The lift arm of a floor jack is a welded box, and this is its upper member. Two cheeks of 5 mm structural steel stand with their inner faces 34 mm apart; their top edges will be cut to follow your piece.

Positions are from the pin in the arm's nose, to the rear and up. The underside starts at 39 / 21.5, rises straight to 174 / 44, then steeply to 207 / 78, and runs level to meet the pivot tube, which has a 15 mm radius about 229.5 / 69. Apart from rounding its corners, stay on or above this line: levelling links pass just below it, from 28 mm off the middle plane outward. The saddle bracket ends 35 mm behind the pin. The frame is 80 mm wide inside.

With the car on the saddle's front edge, the pull in this member reaches 70 kN at the first bend. We need 20,000 a year, for damp garages.

The member is mostly in tension, so what counts is its section at the first bend. A strip 60 mm wide and 4 mm thick sees 70,000 / 240 = 290 MPa, below the 355 MPa of S355, which also welds well. At 60 mm it overhangs the cheeks by 8 mm on each side, which leaves a ledge for the weld.

A pulled strip tries to straighten at a bend and lift off the cheeks. With a radius of 89 mm that force is 70,000 / 89, about 790 N per mm of length, shared by two welds; a tight bend would concentrate it. The upper bend has a 5 mm radius inside.

On the steep part the strip narrows to 33.6 mm, so that it drops between the cheeks and its end lands on the pivot tube. The front corners are tapered over 12 mm. It is notched, bent twice and cut off in one strip die.

The part in CadQuery (millimetres):

```python
"""Arm back. x runs to the rear and z up, but not from the nose pin: that pin is at x = 51, z = 39 here."""

from math import atan2, cos, degrees, dist, radians, sin, tan
import cadquery as cq

PLAY = 0.2


def toward(centre, radius, angle):
    return centre[0] + radius * cos(radians(angle)), centre[1] + radius * sin(radians(angle))


def heading(a, b):
    return degrees(atan2(b[1] - a[1], b[0] - a[0]))


CHEEK_IN = 17
BACK_T, BACK_HALF, BACK_TAPER = 4, 30, 12
BACK = [(90, 60.5, 0), (225, 83, 89), (258, 117, 5), (268.5, 117, 0)]  # its underside

BACK_SLOPES = [heading(a, b) for a, b in zip(BACK, BACK[1:])]
BACK_BENDS = [BACK_SLOPES[1] - BACK_SLOPES[0], BACK_SLOPES[2] - BACK_SLOPES[1]]
BACK_SETBACKS = [0, *[corner[2] * tan(radians(abs(angle) / 2)) for corner, angle in zip(BACK[1:], BACK_BENDS)], 0]
BACK_FLATS = [dist(BACK[i][:2], BACK[i + 1][:2]) - BACK_SETBACKS[i] - BACK_SETBACKS[i + 1] for i in range(3)]
BACK_NECK = CHEEK_IN - PLAY
BACK_EDGES = [[(0, BACK_HALF - 5), (BACK_TAPER, BACK_HALF), (BACK_FLATS[0], BACK_HALF)],
              [(0, BACK_HALF), (BACK_FLATS[1] - 6, BACK_NECK), (BACK_FLATS[1], BACK_NECK)],
              [(0, BACK_NECK), (BACK_FLATS[2], BACK_NECK)]]  # half widths along each flat

back = cq.Workplane()
for i, edge in enumerate(BACK_EDGES):
    x, z = toward(BACK[i], BACK_SETBACKS[i], BACK_SLOPES[i])
    slope = radians(BACK_SLOPES[i])
    flat = cq.Plane(origin=(x, 0, z), xDir=(cos(slope), 0, sin(slope)), normal=(-sin(slope), 0, cos(slope)))
    outline = [(u, -v) for u, v in edge] + [(u, v) for u, v in edge[::-1]]
    back = back.union(cq.Workplane(flat).polyline(outline).close().extrude(BACK_T))
    if i < 2:
        (length, half), up = edge[-1], 1 if BACK_BENDS[i] > 0 else -1
        section = cq.Plane(origin=flat.toWorldCoords((length, 0, BACK_T / 2)), xDir=(0, 1, 0), normal=flat.xDir)
        pivot = up * BACK[i + 1][2] - BACK_T / 2
        back = back.union(
            cq.Workplane(section)
            .rect(2 * half, BACK_T)
            .revolve(abs(BACK_BENDS[i]), (0, pivot, 0), (-up, pivot, 0))
        )

result = back
```
